Last gear of a robot vacuum's wheel drive, fixed for good to the wheel's steel axle. Heights count from the tyre's gearbox face.

The axle offers a knurled collar, 9 mm across, from 3.9 to 8.9; below it the shaft is 8 mm, above it 5. Your gear also keeps the axle from sliding out, by running on the end of a bronze bush at height 2.8 (12 mm outside, edges chamfered 0.3).

It is driven by an acetal pinion 16.1 mm away, from 2.9 to 10.8: 11 teeth, module 0.8, 20 degrees, shifted +0.4. The ratio is 28:11. Another gear sweeps across above 10.8, the housing's floor is at 2.5, and its wall is at radius 13.5.

The wheel turns at about 106 rpm, greased. A jam gives 1.3 N m before the current is cut. Backlash on the axle isn't acceptable. 400,000 a year.

No play on the axle points to moulding the gear over it. The plastic grips the knurl and closes over both ends of the collar with 1.1 mm, so it can neither turn nor slide. The pinion is acetal, so this gear is unfilled nylon, and unlike plastics rub.

It has 28 teeth of module 0.8, shifted outward by 0.3 for thick roots. Its face is 6.9 mm, most of the height there is. In a jam the teeth carry 1.3 N m / 11.2 mm, or about 117 N. Over 0.8 × 6.9 mm that is 21 MPa, and about twice as much at the root. Damp nylon has little to spare there, so this needs a jam test.

Grooves from both sides leave a 2.2 mm web between a 2 mm rim and 2 mm of plastic round the collar. Such even walls shrink evenly and keep the teeth round. A face 11.4 mm across stands 0.3 mm proud and runs on the flat of the bush.

The part in CadQuery (millimetres):

```python
"""Output gear. It is moulded over the axle's knurled collar and closes over both of its ends; its hub runs on the bush and keeps the wheel in."""

from math import atan, cos, degrees, hypot, pi, radians, sin, sqrt, tan
import cadquery as cq


def polar(radius, angle):
    return radius * cos(radians(angle)), radius * sin(radians(angle))


def lean(height, angle=1):
    """How far a drafted wall moves over its height."""
    return height * tan(radians(angle))


CORNER = 0.5  # inside corners of mouldings

PRESSURE_ANGLE = 20
THINNING, ROOT_ROUND = 0.1, 0.3  # in modules: off each tooth for backlash, and the radius at its root
COUNT, MODULE, SHIFT = 28, 0.8, 0.3
TOPPING = 0.07  # taken off the tip, in modules
PITCH_R = COUNT * MODULE / 2
TIP_R = PITCH_R + MODULE * (1 + SHIFT - TOPPING)
ROOT_R = PITCH_R - MODULE * (1.25 - SHIFT)
OUTPUT_LEVELS = (2.8, 3.1, 10)  # hub from, wheel from, wheel to, as heights from the tyre's gearbox face
OUTPUT_HUB_D, OUTPUT_FACE_D, OUTPUT_WEB, OUTPUT_RIM = 13, 11.4, 2.2, 2
AXLE_D, JOURNAL_PLAY = 8, 0.04
AXLE_NECK_D = 5
COLLAR_D, COLLAR_Z = 9, (3.9, 8.9)  # knurled, inside the output gear


def turned(*points):
    """The solid of a closed (radius, height) profile turned about the Z axis."""
    return cq.Workplane("XZ").polyline(points).close().revolve(360, (0, 0), (0, 1))


def ring(inner, outer, start, end):
    """A groove or wall between two radii, from height start, with draft on both sides."""
    slope = lean(abs(end - start))
    return turned((inner, start), (outer, start), (outer - slope, end), (inner + slope, end))


def gear(start, end):
    """A rim of involute teeth between two heights; the first points along +x."""
    pressure = radians(PRESSURE_ANGLE)
    base_r = PITCH_R * cos(pressure)
    half = (pi / 2 + 2 * SHIFT * tan(pressure) - THINNING) / COUNT + tan(pressure) - pressure
    blend = ROOT_ROUND * MODULE
    first, last = (sqrt(max(r / base_r, 1) ** 2 - 1) for r in (ROOT_R + blend, TIP_R))
    rolls = [first + (last - first) * k / 5 for k in range(6)]
    flank = [(base_r * hypot(1, roll), degrees(half - roll + atan(roll))) for roll in rolls]
    foot, step = flank[0][1], 360 / COUNT
    toe = foot + degrees(blend / ROOT_R)

    outline = cq.Workplane("XY", origin=(0, 0, start)).moveTo(*polar(ROOT_R, -toe))
    for k in range(COUNT):
        mid = k * step
        outline = (
            outline
            .radiusArc(polar(ROOT_R + blend, mid - foot), 1.1 * blend)
            .spline([polar(r, mid - a) for r, a in flank[1:]], includeCurrent=True)
            .threePointArc(polar(TIP_R, mid), polar(TIP_R, mid + flank[-1][1]))
            .spline([polar(r, mid + a) for r, a in flank[-2::-1]], includeCurrent=True)
            .radiusArc(polar(ROOT_R, mid + toe), 1.1 * blend)
            .threePointArc(polar(ROOT_R, mid + step / 2), polar(ROOT_R, mid + step - toe))
        )
    return outline.close().extrude(end - start)


foot, start, end = OUTPUT_LEVELS
hub_r, face_r = OUTPUT_HUB_D / 2, OUTPUT_FACE_D / 2
hub = turned((0, foot), (face_r - lean(start - foot), foot), (face_r, start), (0, start))

# The two grooves that leave the wheel a web in its middle
depth = (end - start - OUTPUT_WEB) / 2
rim_r = ROOT_R - OUTPUT_RIM
under = ring(hub_r, rim_r, start, start + depth).faces(">Z").edges().fillet(CORNER)
over = ring(hub_r, rim_r, end, end - depth).faces("<Z").edges().fillet(CORNER)

# The turned axle, with the collar that the output gear is moulded over
journal, neck, collar = (AXLE_D - JOURNAL_PLAY) / 2, AXLE_NECK_D / 2, COLLAR_D / 2
axle = turned(
    (0, foot - 1), (journal, foot - 1), (journal, COLLAR_Z[0]),
    (collar, COLLAR_Z[0]), (collar, COLLAR_Z[1]), (neck, COLLAR_Z[1]),
    (neck, end + 1), (0, end + 1),
)

result = gear(start, end).union(hub).cut(under).cut(over).cut(axle)
```
